- Servo motor shaft, up to 3,000 rpm, 28.65 N m peak; 490 N across at station -37, 98 N along.
- Datum: motor mounting face, stations positive rearward.
- Coupling: 22 h6 from -55 to -8, key 8 x 7 x 36 from the tip, M6 end thread 20 deep.
- Seal lips on 25 mm, between -7 and 0.
- Front bearing 30 x 62 x 16 from 4 to 20, with a DIN 471 ring in front.
- Rotor iron and balance rings, bore 32, from 31 to 105; key 6 x 6 x 63 centred at 68.
- Brake hub, bore 25, from 114 to 134; key 8 x 7 x 18 and a DIN 471 ring behind.
- Rear bearing 20 x 47 x 14 from 158.
- Encoder: taper 9 mm, 1 in 10, 12 long from 178; M4 screw in the end.
- Gearbox oil at the front.
- 20,000 a year.

One 36 mm collar between stations 20 and 31 is the largest diameter. From it the steps fall both ways: the front bearing goes on from the front, and rotor, hub and rear bearing from the rear, each against its own shoulder. The encoder follows them and is stopped by its taper.

At the 22 mm root, station -8, bending is 490 N x 29 mm = 14 N m, or 14 MPa, and peak torque adds 14 MPa of shear. The end of the keyway is about equal, with a combined stress under 30 MPa. Plain C45 is ample, so stiffness and the fixed bores set the sizes.

It is turned from bar at both ends. The three keyways lie on one side and are milled in one clamping. Bearing seats, seal track, coupling end and taper are ground between centres so that they run true to each other. Plain threads in the ends would give the centres no seat, so each has a 60 degree cone at its mouth, 9 mm wide at the M6 and 6 mm at the M4; the cones take the first 2.6 and 1.7 mm of thread. The seal track is not hardened; it saves a heat treatment, but the lip will wear it sooner. The seal comes on from the coupling end, up a step of 1.5 mm whose edge is broken by only 0.2, which can cut the lips, so it is fitted over a thin tapered sleeve, slipped on the 22 mm end before the key goes in, and just over 25 mm at its large end. Oil protects the bare steel.

The model, in build123d:

```python
"""Shaft."""

from functools import cache
from math import radians, sin, tan
from build123d import *

SHAFT_D, SHAFT_OUT, SHAFT_USABLE, SHOULDER_EDGE = 21.99, 55, 47, 0.2  # the seal passes this edge on a fitting sleeve
KEY_W, KEY_H, KEY_L, KEYWAY_DEPTH = 8, 7, 36, 4
END_THREAD_DEPTH = 20
HOUSING_AT, HOUSING_L = 18, 140
REAR_AT = HOUSING_AT + HOUSING_L
REAR_BOSS_H = 15
CAP_AT = REAR_AT + REAR_BOSS_H
THREADS = {2.5: (0.45, 2.05, 2.9), 3: (0.5, 2.5, 3.4), 4: (0.7, 3.3, 4.5), 6: (1, 5, 6.6)}
LEAD_IN = 0.5
SEAL_BORE = 25
FRONT_BEARING, FRONT_BEARING_AT = (30, 62, 16), 4  # 6206
REAR_BEARING = (20, 47, 14)
PLATEAU_H = REAR_BOSS_H + 5
SHEET_T, SHEETS = 0.5, 136
STACK_AT, STACK_L = 34, SHEET_T * SHEETS
STACK_END_AT = STACK_AT + STACK_L
CORE_SEAT_D = 32
CORE_KEY, CORE_KEYWAY_DEPTH = (6, 6, 63), 3.5
BALANCE_T = 3
COLLAR_DIA, WAIST_D = 36, 29
HUB_L, HUB_SEAT_D, HUB_AT = 20, 25, 114
HUB_KEY = (8, 7, 18)
PLATEAU_AT = REAR_AT + PLATEAU_H
NECK_D, TAPER_D, TAPER_L, TAPER = 14, 9, 12, 1 / 10


def rounded(before, corner, after):
    """The arc that rounds a corner (x, y, radius): its start, middle and end."""
    point = Vector(*corner[:2])
    if len(corner) < 3:
        return point, point, point
    back, on = (Vector(*before[:2]) - point).normalized(), (Vector(*after[:2]) - point).normalized()
    half, radius = radians(back.get_angle(on)) / 2, corner[2]
    return point + back * radius / tan(half), point + (back + on).normalized() * (radius / sin(half) - radius), point + on * radius / tan(half)


def outline(points, plane=Plane.XY):
    """A closed sketch through corners (x, y) or (x, y, corner radius)."""
    arcs = [rounded(points[k - 2], points[k - 1], points[k]) for k in range(len(points))]
    edges = []
    for arc, following in zip(arcs, arcs[1:] + arcs[:1]):
        if arc[0] != arc[2]:
            edges.append(Edge.make_three_point_arc(*arc))
        edges.append(Edge.make_line(arc[2], following[0]))
    with BuildSketch(plane) as sketch:
        add(Face(Wire(edges)))
    return sketch.sketch


def section(points):
    """Half a section, (r, z), for a revolve about Z."""
    return outline(points, Plane.XZ)


def tap_drill_depth(size, depth):
    return depth + 2 * THREADS[size][0]


@cache
def tapped(size, depth):
    """A blind tapped hole from z = 0 downward, with its tap drill's point."""
    core, floor = THREADS[size][1] / 2, -tap_drill_depth(size, depth)
    with BuildPart() as hole:
        revolve(section([(0, 0), (size / 2, 0), (size / 2, -depth), (core, -depth), (core, floor), (0, floor - core / tan(radians(59)))]), Axis.Z)
    return hole.part


def facing_front(z):
    """A face at z that looks toward the coupling end; its y is the piece's -Y."""
    return Plane((0, 0, z), x_dir=(1, 0, 0), z_dir=(0, 0, -1))


def facing_side(r, z):
    """A face at x = r that looks along +X, the side of the keyways; its x runs to the rear and its y is the piece's -Y."""
    return Plane((r, 0, z), x_dir=(0, 0, 1), z_dir=(1, 0, 0))


FRONT_BEARING_END_AT = FRONT_BEARING_AT + FRONT_BEARING[2]
BALANCE_AT = (STACK_AT - BALANCE_T, STACK_END_AT)
SHAFT_END_AT = PLATEAU_AT + TAPER_L
SHAFT_STEPS = [(SHAFT_D, SHAFT_USABLE - SHAFT_OUT), (SEAL_BORE, 0.5), (FRONT_BEARING[0] + 0.01, FRONT_BEARING_END_AT), (COLLAR_DIA, BALANCE_AT[0]),
               (CORE_SEAT_D, STACK_END_AT + BALANCE_T + 1), (WAIST_D, HUB_AT), (HUB_SEAT_D - 0.02, REAR_AT), (REAR_BEARING[0] + 0.01, CAP_AT),
               (NECK_D, PLATEAU_AT)]
SHAFT_GROOVES = [(28.6, FRONT_BEARING_AT - 1.6, 1.6), (23.9, HUB_AT + HUB_L, 1.3)]
KEYSEATS = [(CORE_SEAT_D, CORE_KEYWAY_DEPTH, CORE_KEY[0], CORE_KEY[2], STACK_AT + STACK_L / 2),
            (HUB_SEAT_D, KEYWAY_DEPTH, HUB_KEY[0], HUB_KEY[2], HUB_AT + HUB_L / 2)]
OUT_KEY_FLOOR, OUT_KEYWAY_W = round(SHAFT_D) / 2 - KEYWAY_DEPTH, KEY_W - 0.03  # P9
STUB_THREAD_DEPTH = 10
# 60 degree seats for the grinding centres: width at the mouth, station, way inward
CENTRES = [(9, -SHAFT_OUT, 1), (6, SHAFT_END_AT, -1)]


def on_taper(z):
    """(r, z) on the encoder's taper, z behind its root."""
    return (TAPER_D - TAPER * z) / 2, z


SHAFT_TAPER = [(r, PLATEAU_AT + z) for r, z in (on_taper(0), on_taper(TAPER_L - 0.3))]


def shaft_contour():
    """(r, z) from the tip to the rear end, each step chamfered where a part is pushed on."""
    points, start, before = [], -SHAFT_OUT, 0
    for k, (d, end) in enumerate(SHAFT_STEPS):
        after = SHAFT_STEPS[k + 1][0] if k + 1 < len(SHAFT_STEPS) else 0
        r, edge = d / 2, {0: 1, 1: SHOULDER_EDGE}.get(k, LEAD_IN)
        points += [(r - edge, start), (r, start + edge)] if d > before else [(r, start)]
        points += [(r, end - LEAD_IN), (r - LEAD_IN, end)] if d > after else [(r, end)]
        start, before = end, d
    return [*points, *SHAFT_TAPER, (SHAFT_TAPER[-1][0] - 0.3, SHAFT_END_AT)]


end_thread, stub_thread = tapped(6, END_THREAD_DEPTH), tapped(4, STUB_THREAD_DEPTH)
with BuildPart() as shaft:
    revolve(section([(0, -SHAFT_OUT), *shaft_contour(), (0, SHAFT_END_AT)]), Axis.Z)
    for d, start, width in SHAFT_GROOVES:
        revolve(section([(d / 2, start), (20, start), (20, start + width), (d / 2, start + width)]), Axis.Z, mode=Mode.SUBTRACT)
    with BuildSketch(facing_side(OUT_KEY_FLOOR, -SHAFT_OUT)):
        SlotOverall(2 * KEY_L, OUT_KEYWAY_W)
    extrude(amount=KEY_H, mode=Mode.SUBTRACT)
    for d, depth, width, length, middle in KEYSEATS:
        with BuildSketch(facing_side(d / 2 - depth, middle)):
            SlotOverall(length, width)
        extrude(amount=depth + 1, mode=Mode.SUBTRACT)
    with Locations(facing_front(-SHAFT_OUT)):
        add(end_thread, mode=Mode.SUBTRACT)
    with Locations((0, 0, SHAFT_END_AT)):
        add(stub_thread, mode=Mode.SUBTRACT)
    for d, end, inward in CENTRES:
        revolve(section([(0, end), (d / 2, end), (0, end + inward * d / 2 / tan(radians(30)))]), Axis.Z, mode=Mode.SUBTRACT)

result = shaft.part
```
